Each side of a small indoor robot's base has an opening through which a key reaches the wheel's centre screw, and a cover must hide it yet come off for service. Heights are from the floor and y from the axle: the opening is 20 mm wide from z = 64 to 89, and a 3 mm seam beside it, at z = 61 to 64, is open to y = ±88 and should be hidden to ±80 at least. The base's wall stands 156 mm from the robot's middle at z = 64 and leans in by 1° above; below the seam it starts at 155 mm and leans in by 1.5° downward. It offers solid ground at y = ±48, z = 136 and at y = ±46, z = 46; the cover may reach 170 mm from the middle, sees only shoes and furniture, and is needed 4,000 times a year.

The outline is symmetrical fore and aft, so one ABS mould serves both sides. It is a radius of about 85 mm round z = 84, cut straight near z = 30. At the seam it reaches y = ±81, which leaves 7 mm open at each end.

The cover is a shallow dish, 4.8 mm high with a 2.5 mm wall, and ends 161 mm from the robot's middle. Its edge leans by 15° and ends in a 2.5 mm radius, so a shoe meets no sharp corner.

The wall leans both ways from the seam while the rim is flat. Four bosses therefore run about 1.5 mm past the rim, each to the wall's own depth, and the screws don't bend the cover. The screws are 2.2 mm, with heads sunk 2.8 mm. Five shallow spokes, 0.7 mm deep, make it read as a wheel. The gate sits on the lower edge, out of sight.

The model, in CadQuery:

```python
"""Wheel cover, lying on its rim: x runs fore and aft from the axle, y up from the brief's z = 84, and z outward from the rim, 156.2 mm from the robot's middle."""

import math
import cadquery as cq

WALL = 2.5
BASE_HALF = 155
TUB_TOP = 61
DECK_LOW = 64
ARCH_OUT = 156
ARCH_Z = 84
COVER_R, COVER_IN, COVER_OUT, COVER_LOW = 85, 156.2, 161, 30
COVER_CORNER = 14
COVER_SCREWS = [(side * y, z) for y, z in ((48, 136), (46, 46)) for side in (1, -1)]


def tan(angle):
    return math.tan(math.radians(angle))


def rod(start, diameter, length, taper):
    """A round bar up from a point; it narrows by the taper in degrees."""
    return cq.Solid.makeCone(diameter / 2, diameter / 2 - length * tan(taper), length, cq.Vector(*start))


def cover_outline(inset):
    low = COVER_LOW + inset - ARCH_Z
    radius = COVER_R - inset
    # the rounded corners keep their centres at every inset
    reach = COVER_R - COVER_CORNER
    corner_y = COVER_LOW - ARCH_Z + COVER_CORNER
    corner_x = math.sqrt(reach**2 - corner_y**2)
    end_x, end_y = corner_x * radius / reach, corner_y * radius / reach
    return (
        cq.Workplane("XY")
        .moveTo(-corner_x, low)
        .lineTo(corner_x, low)
        .tangentArcPoint((end_x, end_y), relative=False)
        .threePointArc((0, radius), (-end_x, end_y))
        .tangentArcPoint((-corner_x, low), relative=False)
        .close()
    )


def cover_form(inset):
    return cover_outline(inset).extrude(COVER_OUT - COVER_IN - inset, taper=15)


high, seats = COVER_OUT - COVER_IN, [(y, z - ARCH_Z) for y, z in COVER_SCREWS]

cover = (
    cover_form(0)
    .faces(">Z")
    .edges()
    .fillet(2.5)
    .intersect(cover_outline(0.4).extrude(high, taper=1))  # a land round the rim
    .cut(cover_form(WALL))
)

# spokes of the hub cap
spokes = cq.Sketch().parray(40, 90, 360, 5).trapezoid(34, 15, 80).reset().circle(14)
cover = cover.cut(cq.Workplane("XY").workplane(offset=high - 0.7).placeSketch(spokes).extrude(0.7))

for (y, z), (_, height) in zip(seats, COVER_SCREWS):  # each boss reaches the drafted wall
    wall = ARCH_OUT - (height - DECK_LOW) * tan(1) if height > DECK_LOW else BASE_HALF - (TUB_TOP - height) * tan(1.5)
    cover = cover.union(rod((y, z, wall - COVER_IN + 0.08), 7, high - 1 - wall + COVER_IN, -2))

result = (
    cover.faces(">Z")
    .workplane(origin=(0, 0, high))
    .pushPoints(seats)
    .cboreHole(2.6, 4.8, 2.8)
)
```
